We need 1,200 a year of the flange that joins a 100 mm square hollow leg, welded beneath it, to a welding table's threaded corner plate, which lies flat on top of it with four M12 threads on a 130 mm square about the leg's axis. Two adjacent table walls stand 85 mm from that axis, each with a tooling hole centred on the axis and 15 mm above the flange's upper face, where bolts need 32 mm across for the first 15 mm behind the wall. The joint carries 12 kN down and 100 N m from a sideways shove; the leg must fit any way round, is closed at its other end but for an M24 thread, and is hung up for coating.

A bolt 32 mm across hangs 16 mm below its axis, 1 mm lower than the flange's upper face, so the flange has to give way behind each tooling hole. Notches 40 mm wide and 24 mm deep do this. All four sides have one, because the leg may go on any way round. They leave 6 mm beside the leg for its fillet weld.

The plate is 160 mm square, 5 mm clear of the walls, laser cut from 8 mm S355. Four 13.5 mm holes give the M12 screws medium clearance. The shove pulls each screw with only 100/0.13/2 = 385 N, and the 12 kN passes straight from the corner plate through the flange into the leg's walls.

A 20 mm hole in the middle vents the leg during welding and takes the hook for coating. Corners are rounded to 15 mm.

The part in build123d (millimetres):

```python
"""Head plate. Notched on all sides, so that a leg goes on any way round, bolts lock behind the table's walls and grit falls through.
The leg's axis is the z axis; the lower face, welded to the leg, lies on z = 0 and the upper face on z = 8."""

from build123d import *

RELIEF = 40  # width of the notches that leave room for a bolt behind a wall's tooling hole
TUBE = 100
HEAD_SIZE, HEAD_THICK, HEAD_RADIUS = 160, 8, 15
WELD_LAND = 6  # left between the tube and the head plate's notches
VENT = 20  # vents the tube for welding and hangs the leg for coating
SCREW_SQUARE, SCREW_HOLE = 130, 13.5  # as the corner plate's M12 threads; ISO 273 medium clearance

with BuildPart() as plate:
    with BuildSketch():
        RectangleRounded(HEAD_SIZE, HEAD_SIZE, HEAD_RADIUS)
        with PolarLocations(HEAD_SIZE / 2, 4):
            SlotOverall(HEAD_SIZE - TUBE - 2 * WELD_LAND, RELIEF, mode=Mode.SUBTRACT)
    extrude(amount=HEAD_THICK)
    Hole(VENT / 2)
    with GridLocations(SCREW_SQUARE, SCREW_SQUARE, 2, 2):
        Hole(SCREW_HOLE / 2)

result = plate.part
```
